Background: this is the right-hand wall of the base of a benchtop gantry, 462 mm long. It joins nearly everything else. Heights are from the bench, lengths from its front end, depths inward from its outer face.

- Three cross members, 40 mm high, end 30 mm in. Their undersides lie at height 84; their M6 screws come down 43 mm in, at 57, 201 and 381.
- A column stands on the outer face: M6 screws at 381 and 443, heights 42 and 120, and two 4 mm dowels at 408, heights 28 and 80.
- Feet with M8 studs: 43 mm in, at 44 and 394. A 2 mm bottom panel lies between feet and side, from height 20 to 22. Its own M4 screws go up 43 mm in, at 12, 154, 294 and 446.
- Rear panel: M4, 24 mm in, heights 40 and 110.
- Console bracket: M5 in the inner face at 16, heights 44 and 64.
- Leads pass into the column at 421.5, height 63, through 18 mm.
- The deck's top is at 132.
- The loaded machine weighs 75 kg and may rock on two feet. 300 a year.

Most of these interfaces repeat along straight lines, which suits an extruded section: 6063-T6, 30 mm wide, 112 mm high and hollow.

Two shelves reach in to 56 mm. The upper, 8 mm thick, carries the cross members, and its corner is relieved for their edges. The lower, 10 mm thick, takes the feet. On two feet each carries 370 N, 13 mm from the wall. Over the width of a 40 mm foot that is 370 x 13 / 667 = 7 MPa.

The column's screws pull on nuts in two T-slots along the outer face, at heights 42 and 120, so they need no threads in a thin wall. The dowels fix the position. One sits in the solid metal beside the lower slot, the other in line with the upper shelf.

Two bosses along the section are tapped at the rear end for the panel. The inner wall is 5 mm, for the M5 threads. A third T-slot runs along the top. All other holes are drilled after sawing.

The part in build123d (millimetres):

```python
"""Right side. x runs to the rear, with the front end at x = 46; y runs inward from the outer face, z up from the bench."""

import math
from collections import namedtuple
from build123d import *

PITCH = {3: 0.5, 4: 0.7, 5: 0.8, 6: 1, 8: 1.25}
TAP_DRILL = {3: 2.5, 4: 3.3, 5: 4.2, 6: 5, 8: 6.8}
CLEARANCE = {3: 3.4, 4: 4.5, 5: 5.5, 6: 6.6, 8: 9}
COUNTERBORE = {3: 6, 4: 8, 5: 9.5, 6: 11}
COUNTERSINK = {3: 6.72, 4: 8.96}  # ISO 10642
DRILL_POINT = 140
DOWEL = 4
DOWEL_L = 12
DOWEL_OUT = 5
REAM_STOCK = 0.2
PANEL_T = 2
BASE_H = 112
FOOT_H = 20
BASE_TOP = FOOT_H + BASE_H
SIDE_FRONT = 46
SIDE_REAR = 508
SIDE_W, SIDE_SKIN, SIDE_WALL = 30, 3, 5
SIDE_SLOTS_Z, TOP_SLOT_IN = (42, 120), 17
SLOT_MOUTH, TOP_SLOT_MOUTH, SLOT_LIP, SLOT_W, SLOT_DEEP = 6.2, 8, 3, 11, 9  # slot 6 profile grooves in the outer face; the top one has a wider mouth
DECK_T = 8
CROSS_Y = (103, 247, 427)
CROSS_H = 40
CROSS_TOP = BASE_TOP - DECK_T
LEDGE_TOP = CROSS_TOP - CROSS_H
LEDGE_T, LEDGE_IN, SOLE_T, LEDGE_SCREW_IN = 8, 56, 10, 43  # shelves inside the side members
FEET_Y, BOTTOM_SCREWS_Y = (90, 440), (58, 200, 340, 492)
SIDE_PORTS = ((24, 40), (24, 110))  # rear panel screws
HARNESS_Y, HARNESS_Z, HARNESS_D = 467.5, 63, 18  # way from the base into each column
BRACKET_Z = 54
BRACKET_HOLE = 16
BRACKET_PITCH = 20
PORT_BOSS = 4.2
COLUMN_FRONT = 413
COLUMN_DOWELS = ((28, 41), (80, 41))  # height, and from the column's front
WAYS = {"+X": (1, 0, 0), "-X": (-1, 0, 0), "+Y": (0, 1, 0), "-Y": (0, -1, 0), "+Z": (0, 0, 1), "-Z": (0, 0, -1)}
DOWN = (Align.CENTER, Align.CENTER, Align.MAX)
Holes = namedtuple("Holes", "kind size face at depth sink rim", defaults=(0, 0))
Windows = namedtuple("Windows", "length width radius face at depth blind", defaults=(False,))


def pair(distance, about=0):
    return (about - distance / 2, about + distance / 2)


def both_sides(*half):
    """The corners of one half of an outline, then their mirror images."""
    return [*half, *[(-c[0], *c[1:]) for c in reversed(half)]]


def outline(*corners):
    """A sketch through corners (a, b), or (a, b, radius) where they are rounded."""
    with BuildSketch() as shape:
        Polygon(*[c[:2] for c in corners], align=None)
        for radius in sorted({c[2] for c in corners if len(c) == 3}):
            fillet([v for v in shape.vertices() if any(c[2:] == (radius,) and math.dist(c[:2], (v.X, v.Y)) < 1e-4 for c in corners)], radius)
    return shape.sketch


def tee_slot(mouth, lip=SLOT_LIP, width=SLOT_W, deep=SLOT_DEEP):
    """A T-slot that opens upward at the origin."""
    return outline(*both_sides((width / 2, -deep), (width / 2, -lip), (mouth / 2, -lip), (mouth / 2, 0)))


def on_face(face, at):
    return Plane(at, x_dir=(0, 1, 0) if "X" in face else (1, 0, 0), z_dir=WAYS[face])


def dowel_seats(face, at, inside=DOWEL_L - DOWEL_OUT):
    """Blind holes that dowels are driven home in."""
    return Holes("dowel", DOWEL, face, at, inside)


def core_of(holes):
    """The drill and its depth, for a blind hole that is tapped or reamed."""
    return (TAP_DRILL[holes.size], holes.depth + 3 * PITCH[holes.size]) if holes.kind == "blind" else (holes.size - REAM_STOCK, holes.depth + 1)


def mouth_of(holes):
    return COUNTERBORE[holes.size] if holes.kind == "bored" else holes.size


def machine(*features):
    """Cuts holes and windows into the part that is being built."""
    for f in features:
        planes = [on_face(f.face, p) for p in f.at]
        if isinstance(f, Windows):
            with BuildSketch(*planes) as opening:
                if 2 * f.radius < f.width:
                    RectangleRounded(f.length, f.width, f.radius)
                elif f.length > f.width:
                    SlotOverall(f.length, f.width)
                else:
                    Circle(f.radius)
            extrude(opening.sketch, f.depth, dir=-Vector(WAYS[f.face]), mode=Mode.SUBTRACT)
            continue
        with Locations(*planes):
            if f.kind == "sunk":
                CounterSinkHole(CLEARANCE[f.size] / 2, COUNTERSINK[f.size] / 2, f.depth, 90)
            elif f.kind == "bored":
                CounterBoreHole(CLEARANCE[f.size] / 2, COUNTERBORE[f.size] / 2, f.sink, f.depth)
            else:
                Cylinder(f.size / 2, f.depth, align=DOWN, mode=Mode.SUBTRACT)
            if f.rim:
                Cone(mouth_of(f) / 2 - f.rim, mouth_of(f) / 2 + f.rim, 2 * f.rim, align=DOWN, mode=Mode.SUBTRACT)
            if f.kind in ("blind", "dowel"):
                core, deep = core_of(f)
                Cylinder(core / 2, deep, align=DOWN, mode=Mode.SUBTRACT)
                with Locations((0, 0, -deep)):
                    Cone(0, core / 2, core / 2 / math.tan(math.radians(DRILL_POINT / 2)), align=DOWN, mode=Mode.SUBTRACT)


def length_of(section, ends):
    """Extrudes a section along x into the part that is being built."""
    extrude(Plane.YZ.offset(ends[0]) * section, ends[1] - ends[0], dir=(1, 0, 0))


def side_section():
    """Across: inward from the outer face. The shelves carry the cross members and the feet."""
    sole, ledge, inner, behind = FOOT_H + PANEL_T, LEDGE_TOP - LEDGE_T, SIDE_W - SIDE_WALL, SLOT_DEEP + SIDE_SKIN
    low, high = SIDE_SLOTS_Z[0] + SLOT_DEEP, SIDE_SLOTS_Z[1] - SLOT_DEEP
    with BuildSketch() as section:
        add(outline((0, FOOT_H, 1.5), (SIDE_W, FOOT_H), (SIDE_W, sole), (LEDGE_IN, sole, 1), (LEDGE_IN, sole + SOLE_T, 1), (SIDE_W, sole + SOLE_T, 2),
                    (SIDE_W, ledge, 2), (LEDGE_IN, ledge, 1), (LEDGE_IN, LEDGE_TOP, 1), (SIDE_W, LEDGE_TOP), (SIDE_W, BASE_TOP, 1), (0, BASE_TOP, 1.5)))
        for web, step, end in ((ledge, low, FOOT_H + SIDE_WALL), (LEDGE_TOP, high, BASE_TOP - behind)):
            add(outline((SIDE_SKIN, web, 2), (inner, web, 2), (inner, end, 2), (behind, end, 2), (behind, step, 2), (SIDE_SKIN, step, 2)), mode=Mode.SUBTRACT)
        with Locations(*SIDE_PORTS):
            Circle(PORT_BOSS)
        with Locations((SIDE_W, LEDGE_TOP)):  # relief for the cross members' edges
            Circle(1, mode=Mode.SUBTRACT)
        with Locations(*[Location((0, z), 90) for z in SIDE_SLOTS_Z]):
            add(tee_slot(SLOT_MOUTH), mode=Mode.SUBTRACT)
        with Locations((TOP_SLOT_IN, BASE_TOP)):
            add(tee_slot(TOP_SLOT_MOUTH), mode=Mode.SUBTRACT)
    return section.sketch


SIDE_CUTS = [
    dowel_seats("-Y", [(COLUMN_FRONT + a, 0, z) for z, a in COLUMN_DOWELS]),
    Holes("tapped", 6, "+Z", [(y, LEDGE_SCREW_IN, LEDGE_TOP) for y in CROSS_Y], LEDGE_T),
    Holes("tapped", 8, "-Z", [(y, LEDGE_SCREW_IN, FOOT_H + PANEL_T) for y in FEET_Y], SOLE_T),
    Holes("tapped", 4, "-Z", [(y, LEDGE_SCREW_IN, FOOT_H + PANEL_T) for y in BOTTOM_SCREWS_Y], SOLE_T),
    Holes("tapped", 5, "+Y", [(SIDE_FRONT + BRACKET_HOLE, SIDE_W, z) for z in pair(BRACKET_PITCH, BRACKET_Z)], 11),
    Holes("plain", HARNESS_D, "+Y", [(HARNESS_Y, SIDE_W, HARNESS_Z)], SIDE_W),
    Holes("blind", 4, "+X", [(SIDE_REAR, *p) for p in SIDE_PORTS], 10)]

with BuildPart() as side:
    length_of(side_section(), (SIDE_FRONT, SIDE_REAR))
    machine(*SIDE_CUTS)

result = side.part
```
